A pipette's thumb-driven shaft pushes a thin steel piston, and a spring brings it back. This part joins the three. Heights are from the spring's upper seat, on this part.

- The shaft's flat 7 mm head bears on it at +1.5 and may spin there.
- The return spring, 8 mm outside and of 0.6 mm wire, pushes up on it with 4.9 to 6.8 N and needs steadying inside.
- The piston is a plain 3.5 mm pin with a chamfered top end at −29. Seal drag on it is about 0.85 N each way, and it must stay in place and in line.
- Stroke is 13.5 mm. A fixed guide tube below comes up to −45.5 at full stroke.
- Ribs in the handle leave a 14.1 mm circle.
- 50,000 a year.

Acetal slides on the shaft and the ribs, and moulding makes the shape in one shot.

The flange is 13.4 × 1.5 mm, which leaves 0.35 mm to the ribs. Below it a hub reaches −37, well short of the guide tube. At 6.5 mm it has 0.15 mm of room in the spring's 6.8 mm bore, and it tapers 0.5° toward a bevelled end.

The piston sits in a plain bore at the hub's lower end, 3.43 mm across and 8 mm deep. The 0.07 mm of press strains the bore by 2%, holds against the seal's small drag and needs no thread or groove in the pin. A 1.5 mm web at −29 stops the pin.

Above the web the hub is hollow. The hole is 4 mm across at the top, so walls stay near 1.2 mm, and the shaft's 7 mm head still bears on the ring round it.

The model, in build123d:

```python
"""Piston head."""

from math import radians, tan
from build123d import *

draft = 0.5
lean = tan(radians(draft))
piston_d = 3.5
piston_grip = 8
piston_press = 0.07  # in its head, whose bore is held to half of this either way
hub_len = 37
guide_d = 6.5
flange_t = 1.5
piston_flange_d = 13.4
UP = (Align.CENTER, Align.CENTER, Align.MIN)


def outline(*points, plane=Plane.XZ):
    """A closed profile; on the XZ plane its points are (radius, height), and a third number rounds that corner."""
    with BuildSketch(plane) as sketch:
        with BuildLine():
            Polyline(*[p[:2] for p in points], close=True)
        make_face()
        for x, y, radius in [p for p in points if len(p) == 3]:
            fillet(sketch.vertices().sort_by_distance((x, y, 0))[0], radius)
    return sketch.sketch


r, top, deep = guide_d / 2, flange_t, hub_len - piston_grip
with BuildPart() as head:
    revolve(outline((0, -hub_len), (r - 0.45, -hub_len), (r - lean * hub_len, 0.8 - hub_len), (r, 0), (piston_flange_d / 2, 0), (piston_flange_d / 2, top),
                    (2, top), (2 - lean * deep, top - deep), (0, top - deep)), Axis.Z)
    with Locations((0, 0, -hub_len)):
        Cylinder((piston_d - piston_press) / 2, piston_grip, align=UP, mode=Mode.SUBTRACT)

result = head.part
```
